This is the fixed body of a robot-joint reducer, bolted to the robot. It joins a ring gear behind to a bearing housing in front. Heights run forward from its rear face.

- Robot: 90 mm square seat meeting the body at 10 mm, 85 mm pilot bore, four M8 bolts on a 105 mm circle at the corners. It must be possible to force the body off this seat.
- Ring gear: 63.99 mm spigot, 3 mm long, at the rear face.
- Housing: 79.99 mm spigot, 9.1 mm long, landing at 13 mm; open bore of 64 mm behind it.
- Twelve M3 screws pass from ring to housing on a 74 mm circle, from 0°. On it, 3 mm pins stand 4 mm out: forward at 15°, rearward at 195°.
- Both spigots concentric within 0.01 mm.
- Grease-tight at both joints, with room for spare grease.
- 120 Nm torque; 3,000 N thrust, 30 mm off axis.
- Height up to 25 mm; 1,500 a year.

A square plate with a round neck and a large bore wastes much of a solid block, and 1,500 a year repay a sand-casting pattern. Ductile iron carries the load and grinds well.

The 64 and 80 mm seats are ground in one holding, to keep them concentric. The housing seat keeps a wall of (85 − 80) / 2 = 2.5 mm. The plate's corners are clipped to 120 mm, which leaves 3 mm of metal outside the 9 mm bolt holes.

Each joint face has a groove 0.75 mm deep for a 1 mm O-ring, squeezing it by a quarter. The groove ends 0.8 mm inside the screw holes, so grease cannot reach them. A 68 mm pocket between the seats stores grease.

The pins are pressed down to flat floors 4 mm deep, which sets how far they stand out. Two M4 jacking holes near opposite corners push the plate off the robot.

CAD program (CadQuery, mm):

```python
"""Base."""

import math
import cadquery as cq

BREAK, LEAD_IN, CHAMFER, FILLET = 0.3, 0.5, 1, 0.5
M4 = (4, 0.7, 7, 3)
M3_CLEAR = 3.4
COUNTERSINK = 0.3  # a side, at the mouth of each pin's hole
DOWEL_CORE = 2.9
DOWEL_PRESS = 2.98
DOWEL_SEAT = 4
CASE_CIRCLE = 74
CASE_SCREWS = 12
CASE_DOWEL_ANGLE = 15
SQUARE, ACROSS_CORNERS, PLATE_T = 90, 120, 10
MOUNT_CIRCLE, MOUNT_D = 105, 9  # clearance for the host's M8 bolts
JACK_CIRCLE, JACK_ANGLE = 102, 125
PILOT_D, BASE_H = 85, 22  # h7 in the host's bore
RELIEF_W, RELIEF_DEPTH = 2, 0.3
BASE_BORE, SEAT_D, SEAT_DEPTH = 64, 80, 9
POCKET_D, POCKET_Z, POCKET_H = 68, 4, 6.5  # grease pocket and run-out behind the ring's seat
O_RING_D, CORD = 67, 1
GLAND_W, GLAND_DEPTH = 1.5, 0.75
GLAND_D = O_RING_D + 2 * CORD  # outer wall


def on_circle(diameter, count, start=0):
    """Evenly spaced places (x, y), the first at the angle start."""
    angles = [math.radians(start + 360 * k / count) for k in range(count)]
    return [(diameter / 2 * math.cos(a), diameter / 2 * math.sin(a)) for a in angles]


MOUNT_AT = on_circle(MOUNT_CIRCLE, 4, 45)
JACK_AT = on_circle(JACK_CIRCLE, 2, JACK_ANGLE)
CASE_AT = on_circle(CASE_CIRCLE, CASE_SCREWS)
RING_DOWEL_AT = on_circle(CASE_CIRCLE, 1, CASE_DOWEL_ANGLE + 180)[0]
CASE_DOWEL_AT = on_circle(CASE_CIRCLE, 1, CASE_DOWEL_ANGLE)[0]


def top(height):
    """A workplane that looks up."""
    return cq.Workplane("XY", origin=(0, 0, height))


def under(height):
    """A workplane that looks down."""
    return cq.Workplane(cq.Plane((0, 0, height), (1, 0, 0), (0, 0, -1)))


def dowel_seat():
    """The room of a reamed hole with a flat floor; the pin's lead stands in the drilled end."""
    reamed = DOWEL_SEAT - LEAD_IN
    return (
        cq.Workplane("XZ")
        .polyline([
            (0, 0),
            (DOWEL_PRESS / 2 + COUNTERSINK, 0),
            (DOWEL_PRESS / 2, -COUNTERSINK),
            (DOWEL_PRESS / 2, -reamed),
            (DOWEL_CORE / 2, -reamed),
            (DOWEL_CORE / 2, -DOWEL_SEAT),
            (0, -DOWEL_SEAT),
        ])
        .close()
        .revolve(360, (0, 0), (0, 1))
    )


plate = (
    cq.Workplane("XY")
    .rect(SQUARE, SQUARE)
    .extrude(PLATE_T)
    .edges("|Z")
    .chamfer(SQUARE - ACROSS_CORNERS / math.sqrt(2))
    .faces("<Z or >Z")
    .edges()
    .chamfer(BREAK)
)

neck = PILOT_D / 2 - RELIEF_DEPTH
pilot = (
    cq.Workplane("XZ")
    .polyline([
        (0, PLATE_T),
        (neck, PLATE_T),
        (neck, PLATE_T + RELIEF_W),
        (PILOT_D / 2, PLATE_T + RELIEF_W),
        (PILOT_D / 2, BASE_H - CHAMFER),
        (PILOT_D / 2 - CHAMFER, BASE_H),
        (0, BASE_H),
    ])
    .close()
    .revolve(360, (0, 0), (0, 1))
)

# Seats of the ring gear and the housing
floor = BASE_H - SEAT_DEPTH
bore = (
    cq.Workplane("XZ")
    .moveTo(0, 0)
    .lineTo(BASE_BORE / 2 + BREAK, 0)
    .lineTo(BASE_BORE / 2, BREAK)
    .lineTo(BASE_BORE / 2, POCKET_Z)
    .lineTo(POCKET_D / 2, POCKET_Z)
    .lineTo(POCKET_D / 2, POCKET_Z + POCKET_H)
    .lineTo(BASE_BORE / 2, POCKET_Z + POCKET_H)
    .lineTo(BASE_BORE / 2, floor - BREAK)
    .lineTo(BASE_BORE / 2 + BREAK, floor)
    .lineTo(SEAT_D / 2 - FILLET, floor)
    .tangentArcPoint((FILLET, FILLET))
    .lineTo(SEAT_D / 2, BASE_H - LEAD_IN)
    .lineTo(SEAT_D / 2 + LEAD_IN, BASE_H)
    .lineTo(0, BASE_H)
    .close()
    .revolve(360, (0, 0), (0, 1))
)

# An O-ring groove toward each of them
gland = cq.Workplane("XY").circle(GLAND_D / 2).circle(GLAND_D / 2 - GLAND_W).extrude(GLAND_DEPTH)

base = (
    plate.union(pilot)
    .cut(bore)
    .cut(gland)
    .cut(gland.translate((0, 0, floor - GLAND_DEPTH)))
)

for face in (top(PLATE_T), under(0)):
    base = base.copyWorkplane(face).pushPoints(MOUNT_AT).cskHole(MOUNT_D, MOUNT_D + 2 * BREAK, 90, PLATE_T)
base = base.copyWorkplane(top(PLATE_T)).pushPoints(JACK_AT).hole(M4[0])
base = base.copyWorkplane(top(floor)).pushPoints(CASE_AT).hole(M3_CLEAR, floor)
base = base.cut(dowel_seat().translate((*CASE_DOWEL_AT, floor)))
base = base.cut(dowel_seat().mirror("XY").translate((*RING_DOWEL_AT, 0)))

result = base
```
